Design the panel that closes a charging station's tower toward the mower and carries the charging contacts. Heights are from the station's underside, depths from the tower's front plane. The tower's open edge stands upright from 9 to 172 mm, slopes 70 mm forward by 222 mm, then rises to about 255 mm; its surface data are supplied. The tower has screw bosses at ±88 mm (40 high, 66 back) and ±76 mm (150 high, 44 back). The base has lugs at ±88 mm, 23 high, 16 back. The mower's port is centred 237 mm high. Its 88 x 21 mm mouth lies 112 mm forward, narrows to 70.6 x 17 mm within 8 mm, and ends at a wall 28 mm in. Two contact strips, 8 x 0.6 mm, must meet springs at the port's sides. A 60 x 110 mm board, with holes 48 x 96 mm apart, sits behind at 102 mm. A hard docking pushes back with 150 N. Outdoors; 8,000 a year.

One ASA moulding does all of it, since ASA stands sun and rain unpainted. The tongue is 68 x 13 mm, and with a strip on each side it keeps 0.7 mm of play a side in the throat. Its nose tapers at 30 degrees to about 61 mm, so the funnel catches it up to 13 mm off centre. It is hollow with a 2.2 mm wall, and a broader 84 x 18 mm root covers the strips up to the slots in its shoulder, where they come out.

The 150 N push acts high up, so two ribs, reaching 40 mm back, run from the head through the wells of the tower screws toward the base lugs. At the upper screws, 87 mm below the push, the moment is 13 N m, which gives about 10 MPa if the ribs carry it alone. The screws sit in those wells and reach the tower's bosses through 3 mm floors. Four bosses behind carry the board.

The model, in build123d:

```python
"""Station panel. Closes the tower toward the mower, and carries the charging tongue and the board.

Heights are z, from the station's underside. The tower's front plane lies at y = -540, and the mower is toward +y.
"""

import functools
import math
from build123d import *

WALL = 3
DRAFT = 1
BOSS_D = 7.6
PILOT_D = 2.8
CLEAR_D = 4
SMALL_BOSS_D = 6.4
SMALL_PILOT_D = 2.3
STRIP_INSERT = (3, 4, 6.5, 5.5)
INSERT_HEAD = 0.8
PLATE_T = 8
TOWER_LINES = (1, 2.5, 4, 1)
TOWER = (  # stations from the foot up the back and over the top
    (1, ((0, -646, -10), (70, -641, -10), (126, -626, -10), (134, -460, -10))),
    (2, ((0, -637, 20), (68, -632, 20), (111, -619, 20), (116, -460, 20))),
    (6, ((0, -632, 80), (64, -627, 80), (106, -614, 80), (110, -460, 80))),
    (5, ((0, -622, 100), (62, -618, 100), (101, -610, 100), (105, -460, 100))),
    (7, ((0, -596, 200), (60, -593, 199), (89, -590, 186), (94, -460, 172))),
    (1.5, ((0, -506, 250), (56, -505, 248), (78, -500, 233), (84, -460, 208))),
    (1, ((0, -460, 256), (57, -460, 254), (77, -460, 241), (81, -460, 222))),
)
PANEL_Y, HEAD_Y = -540, -470
TOWER_SIDE = ((-700, PLATE_T - 0.4), (PANEL_Y, PLATE_T + 1.1), (PANEL_Y, 172, 25), (HEAD_Y, 222, 10), (HEAD_Y, 300), (-700, 300))
TOWER_SCREWS = ((88, 40, -606), (76, 150, -584))  # x, z, y of the boss's end
TONGUE_Z, TONGUE_ROOT_SIZE, TONGUE_SHOULDER = 237, (84, 18), -431
TONGUE_SIZE, TONGUE_TIP, TONGUE_NOSE, NOSE_ANGLE = (68, 13), -402, 6, 30
STRIP_W = 8
STRIP_SCREW_X = 48
STRIP_SEAT_Y = HEAD_Y - 12
PANEL_RIB_X, PANEL_RIB_DEEP = 60, 44
LUG_X, LUG_Z, LUG_Y = TOWER_SCREWS[0][0], 23, PANEL_Y - 16
STATION_BOARD_HOLES = ((24, -48), (-24, -48), (24, 48), (-24, 48))
STATION_BOARD_Z = 102
STATION_BOARD_Y = PANEL_Y - 12
CUT, KEEP, ASIDE = Mode.SUBTRACT, Mode.INTERSECT, Mode.PRIVATE
FRONT, SIDE = Plane.XZ, Plane.YZ  # a height over FRONT is -y, over SIDE it is x


def mirrored(half):
    """The corners of a half outline, and those across x = 0."""
    return [*half, *((-x, *rest) for x, *rest in reversed(half))]


def pairs(spots):
    """Each place, and its twin across x = 0."""
    return [(side * x, *rest) for x, *rest in spots for side in (1, -1)]


def oblong(width, length, radius=0, x=0, y=0):
    return [(x + i * width / 2, y + j * length / 2, radius) for i, j in ((-1, -1), (1, -1), (1, 1), (-1, 1))]


def legs(points, k):
    """The directions into and out of the corner k."""
    return (points[k] - points[k - 1]).normalized(), (points[(k + 1) % len(points)] - points[k]).normalized()


def grown(corners, grow):
    """The corners moved outward by grow, as (u, v, radius)."""
    points = [Vector(*c[:2]) for c in corners]
    sense = math.copysign(1, sum(p.cross(q).Z for p, q in zip(points, points[1:] + points[:1])))
    moved = []
    for k, corner in enumerate(corners):
        into, out = legs(points, k)
        tip = points[k] + (into + out).cross(Vector(0, 0, sense)) * (grow / (1 + into.dot(out)))
        rounded = len(corner) > 2 and corner[2]
        moved.append((tip.X, tip.Y, max(corner[2] + grow * math.copysign(1, sense * into.cross(out).Z), 0.3) if rounded else 0))
    return moved


def outline(corners, plane=Plane.XY, grow=0):
    """A sketch through the corners, rounded by their radii and moved outward by grow."""
    corners = grown(corners, grow)
    points = [Vector(u, v) for u, v, _ in corners]
    bends = []
    for k, (tip, (_, _, radius)) in enumerate(zip(points, corners)):
        into, out = legs(points, k)
        half = math.radians(into.get_angle(out)) / 2
        bends.append((tip - into * radius * math.tan(half), tip + (out - into).normalized() * radius * (1 / math.cos(half) - 1), tip + out * radius * math.tan(half)) if radius else (tip,))
    edges = []
    for bend, following in zip(bends, bends[1:] + bends[:1]):
        if len(bend) > 1:
            edges.append(Edge.make_three_point_arc(*bend))
        edges.append(Edge.make_line(bend[-1], following[0]))
    return plane * Face(Wire(edges))


def drafted(corners, start, end, grow=0, draft=DRAFT, plane=Plane.XY, mode=Mode.ADD):
    """The outline, extruded from start to end; it narrows on the way by the draft angle."""
    sketch = outline(corners, plane.offset(start), grow)
    if not draft:
        return extrude(sketch, end - start, dir=plane.z_dir, mode=mode)
    return loft([sketch, outline(corners, plane.offset(end), grow - abs(end - start) * math.tan(math.radians(draft)))], ruled=True, mode=mode)


def rounds(spots, start, end, d, draft=0, plane=Plane.XY, mode=Mode.ADD):
    """A boss or a hole at each spot, d across at start and narrowing toward end."""
    way, length = plane.z_dir * math.copysign(1, end - start), abs(end - start)
    seats = [Plane(plane.from_local_coords((u, v, start)), plane.x_dir, way) for u, v, *_ in spots]
    tip = d / 2 - length * math.tan(math.radians(draft))
    return add([Solid.make_cone(d / 2, tip, length, seat) if draft else Solid.make_cylinder(d / 2, length, seat) for seat in seats], mode=mode)


def net_of(stations, inset):
    """Both sides of a skin's net, moved inward by inset."""
    net = [[Vector(p) for p in mirrored(half[1:])[len(half) - 1:] + list(half)] for _, half in stations]
    normals = [[(b[j + 1] - a[j]).cross(b[j] - a[j + 1]).normalized() for j in range(len(a) - 1)] for a, b in zip(net, net[1:])]
    for i, row in enumerate(net):
        for j, point in enumerate(row):
            near = [n for strip in normals[max(i - 1, 0):i + 1] for n in strip[max(j - 1, 0):j + 1]]
            total = sum(near, Vector())
            row[j] = point - total * (inset * len(near) / total.dot(total))
    return net


def conics(points, crispness):
    """A conic round each inner point, from the middle of one leg to the middle of the next: (poles, weights)."""
    joints = [points[0], *((a + b) / 2 for a, b in zip(points[1:-2], points[2:-1])), points[-1]]
    return [([joints[k], points[k + 1], joints[k + 1]], [1, crispness[k + 1], 1]) for k in range(len(points) - 2)]


def surface(net, stations, lines):
    """The conic patches over a net, and their four borders: first station, last station, one side, the other."""
    along, across = [c for c, _ in stations], lines[:0:-1] + lines
    patches = []
    for strip in zip(*(conics(row, across) for row in net)):
        for trio in zip(*(conics([poles[k] for poles, _ in strip], along) for k in range(3))):
            patches.append(Face.make_bezier_surface([poles for poles, _ in trio], [[u * v for v in trio[0][1]] for u in strip[0][1]]))
    borders = [conics(net[k], across) for k in (0, -1)] + [conics([row[k] for row in net], along) for k in (0, -1)]
    return patches, [[Edge.make_bezier(*poles, weights=weights) for poles, weights in border] for border in borders]


@functools.cache
def tower_skin(inset=0):
    """The station tower's outer body, or what lies inset under it."""
    net = net_of(TOWER, inset)
    for point in net[0]:
        point.Z = -10 - inset
    for point in net[-1] + [row[k] for row in net for k in (0, -1)]:
        point.Y = HEAD_Y + 10 + inset
    patches, (foot, head, right, left) = surface(net, TOWER, TOWER_LINES)
    sill = [Edge.make_line(net[0][0], net[0][-1])]
    return Solid(Shell(patches + [Face(Wire(foot + sill)), Face(Wire(head + right + left + sill))]))


def tower_field(grow=0):
    return drafted(TOWER_SIDE, -200, 200, grow, 0, SIDE, ASIDE)


def tongue(grow=0, mode=Mode.ADD, root=-HEAD_Y):
    """A broad root that hides the strips, and a blade with a tapered nose."""
    (w, h), shoulder, taper = TONGUE_SIZE, -TONGUE_SHOULDER - grow, 2 * TONGUE_NOSE * math.tan(math.radians(NOSE_ANGLE))
    sections = ((shoulder + 1, w, h), (TONGUE_NOSE - TONGUE_TIP, w - 0.5, h - 0.5), (-TONGUE_TIP - grow, w - 0.5 - taper, h - 3))
    add(loft([outline(oblong(u, v, 2.6, 0, TONGUE_Z), FRONT.offset(at), grow) for at, u, v in sections], ruled=True, mode=ASIDE), mode=mode)
    drafted(oblong(*TONGUE_ROOT_SIZE, 4, 0, TONGUE_Z), root, shoulder, grow, DRAFT, FRONT, mode)


def panel_ribs():
    """They carry a push on the tongue down through the wells of the tower's screws to the plate's lugs."""
    (low_x, low_z, _), (high_x, high_z, _) = TOWER_SCREWS
    foot, head = PANEL_Y + 4, HEAD_Y + 4
    run = ((LUG_X, foot, LUG_Z), (low_x, foot, low_z), (high_x, foot, high_z), (high_x - 4, foot, TOWER_SIDE[2][1]), (PANEL_RIB_X, head, TOWER_SIDE[3][1]), (PANEL_RIB_X, head, 260))
    with BuildPart() as ribs:
        for way in (1, -1):
            for k, (a, b) in enumerate(zip(run, run[1:])):
                depth = PANEL_RIB_DEEP if k else foot - LUG_Y - 0.5
                ends = [[(way * x + side * (1.5 - deep / 90), y - deep, z) for side, (x, y, z) in ((1, a), (1, b), (-1, b), (-1, a))] for deep in (0, depth)]
                loft([Face(Wire.make_polygon(end)) for end in ends], ruled=True)
        add(tower_field(-1), mode=KEEP)
        add(tower_skin(WALL + 1.5), mode=KEEP)
    return ribs.part


inside = -PANEL_Y + WALL
with BuildPart() as panel:
    add(tower_skin(WALL + 0.3))
    add(tower_field() - tower_field().moved(Pos(0, -WALL, 0)).fuse(tower_field(-WALL).split(Plane.XY.offset(100))), mode=KEEP)
    split(bisect_by=Plane.XY.offset(PLATE_T + 1.2))
    tongue(root=-HEAD_Y + 1)
    add(panel_ribs())
    tongue(-2.2, CUT, -HEAD_Y + WALL + 1)
    for x, z, end in TOWER_SCREWS:  # wells for the tower's screws
        rounds(pairs([(x, z)]), inside - 1, -end, 15.4, 0.6, FRONT)
        rounds(pairs([(x, z)]), -PANEL_Y - 1, -end - WALL, 10.4, 0.6, FRONT, CUT)
        rounds(pairs([(x, z)]), -end - WALL - 1, -end, CLEAR_D, plane=FRONT, mode=CUT)
    rounds(pairs([(LUG_X, LUG_Z)]), -LUG_Y, inside - 1, BOSS_D + 1, -0.6, FRONT)
    rounds(pairs([(LUG_X, LUG_Z)]), -LUG_Y, inside, PILOT_D + 0.1, 0.6, FRONT, CUT)
    board_spots, strip_spots, seat = [(x, STATION_BOARD_Z + z) for x, z in STATION_BOARD_HOLES], pairs([(STRIP_SCREW_X, TONGUE_Z)]), STRIP_SEAT_Y + INSERT_HEAD
    rounds(board_spots, -STATION_BOARD_Y, -STATION_BOARD_Y - 10, SMALL_BOSS_D, -0.6, FRONT)
    rounds(board_spots, -STATION_BOARD_Y, -STATION_BOARD_Y - 9.6, SMALL_PILOT_D, plane=FRONT, mode=CUT)
    rounds(strip_spots, -seat, -seat - 9.2, 8, -0.6, FRONT)
    rounds(strip_spots, -seat, -seat - 7.5, STRIP_INSERT[1], 0.6, FRONT, CUT)
    for x in (1, -1):  # slots for the strips
        drafted(oblong(4, STRIP_W + 0.6, 0, x * (TONGUE_SIZE[0] / 2 + 2), TONGUE_Z), -TONGUE_SHOULDER, WALL - TONGUE_SHOULDER, draft=0, plane=FRONT, mode=CUT)

result = panel.part
```
